This piece joins a small pneumatic gripper to a robot arm that points down. Take the cylinder's axis and its flat rear face as datum. The cylinder is 40 mm square, with a centre boss 17 mm across and 1 mm high. Use its M6 threads at (14, -14) and (-14, 14), 12 mm deep.

Above sits one of two flat adapters, screwed on from above: four M5 on a 61 mm circle at 0, 90, 180 and 270 degrees, or four M3 on a 54 mm circle at 45 degrees to those. The adapters have 5 mm deep pockets over the cylinder's screws. An air elbow lies only 3.7 mm below the datum face, right under the M5 at (0, -30.5), and the cylinder's corners lie under the M3s.

The hanging load is 25 N, and the M5s are tightened to 3 N·m. Stay within 80 mm across. It gets wiped down often. 500 a year.

The elbow leaves 3.7 mm under one M5, too little for a standard nut, so the flange itself is tapped. The weight is small; the threads set the thickness. At 3.5 mm an M5 has 4.4 turns. Tightening to 3 N·m pulls about 3 kN, which over some 41 mm² of thread is 73 MPa in shear, safe in 6061-T6.

A 70 mm disc leaves 2 mm of metal outside the M5 holes. The M3 holes are tapped through as well, but their screws must end inside the flange because the cylinder's corners are below.

Two 6.6 mm holes take the cylinder's M6 screws, whose low heads stand in the adapter's pockets. A recess of 17.05 mm, 1.5 mm deep, centres the flange on the boss without bottoming. Two 5.5 mm holes on the other diagonal are spare.

It is milled from plate, underside first; the second set-up removes what the vise held. Anodising protects it from wiping.

CAD program (FreeCAD, mm):

```python
"""Flange."""

import FreeCAD as App
import Part
from FreeCAD import Vector
from math import cos, radians, sin

PILOT_PLAY = 0.05
LEAD_IN = 0.3
M3, M4, M5, M6 = 3, 4, 5, 6
CLEAR = {M3: 3.4, M4: 4.5, M5: 5.5, M6: 6.6}
FLANGE_D, FLANGE_T = 70, 3.5
ARM_PCD = 61  # four tapped M5 for the robot's adapter, screwed from above at 3 N m; a screw may end 3 under the flange, over the upper elbow
TAPPED_PCD = 54  # four M3, whose screws end inside the flange: the barrel's corners lie under them
SPARE_SQUARE = 24  # two spare holes on the other diagonal
FLANGE_RECESS = 1.5  # takes the cylinder's rear pilot
MOUNT_SQUARE = 28
PILOT_D = 17
MOUNTS = [(MOUNT_SQUARE / 2, -MOUNT_SQUARE / 2), (-MOUNT_SQUARE / 2, MOUNT_SQUARE / 2)]


def swung(point, angle):
    """The point turned about the origin by angle, in degrees, counterclockwise."""
    a = radians(angle)
    return point[0] * cos(a) - point[1] * sin(a), point[0] * sin(a) + point[1] * cos(a)


def on_circle(diameter, count, start):
    return [swung((diameter / 2, 0), start + k * 360 / count) for k in range(count)]


def rims(part, diameter):
    """The round edges of that diameter."""
    return [e for e in part.Edges if isinstance(e.Curve, Part.Circle) and abs(2 * e.Curve.Radius - diameter) < 1e-4]


ARM_HOLES, TAPPED_HOLES = on_circle(ARM_PCD, 4, 0), on_circle(TAPPED_PCD, 4, 45)
SPARE_HOLES = [(SPARE_SQUARE / 2, SPARE_SQUARE / 2), (-SPARE_SQUARE / 2, -SPARE_SQUARE / 2)]

flange = Part.makeCylinder(FLANGE_D / 2, FLANGE_T)
flange = flange.cut(Part.makeCylinder((PILOT_D + PILOT_PLAY) / 2, FLANGE_RECESS))
pilot_rim = min(rims(flange, PILOT_D + PILOT_PLAY), key=lambda e: e.CenterOfMass.z)
flange = flange.makeChamfer(LEAD_IN, rims(flange, FLANGE_D) + [pilot_rim])
holes = []
for places, diameter in ((ARM_HOLES, M5), (TAPPED_HOLES, M3), (MOUNTS, CLEAR[M6]), (SPARE_HOLES, CLEAR[M5])):
    for x, y in places:
        holes.append(Part.makeCylinder(diameter / 2, FLANGE_T + 2, Vector(x, y, -1)))
flange = flange.cut(holes)

result = flange
Part.show(result)
```
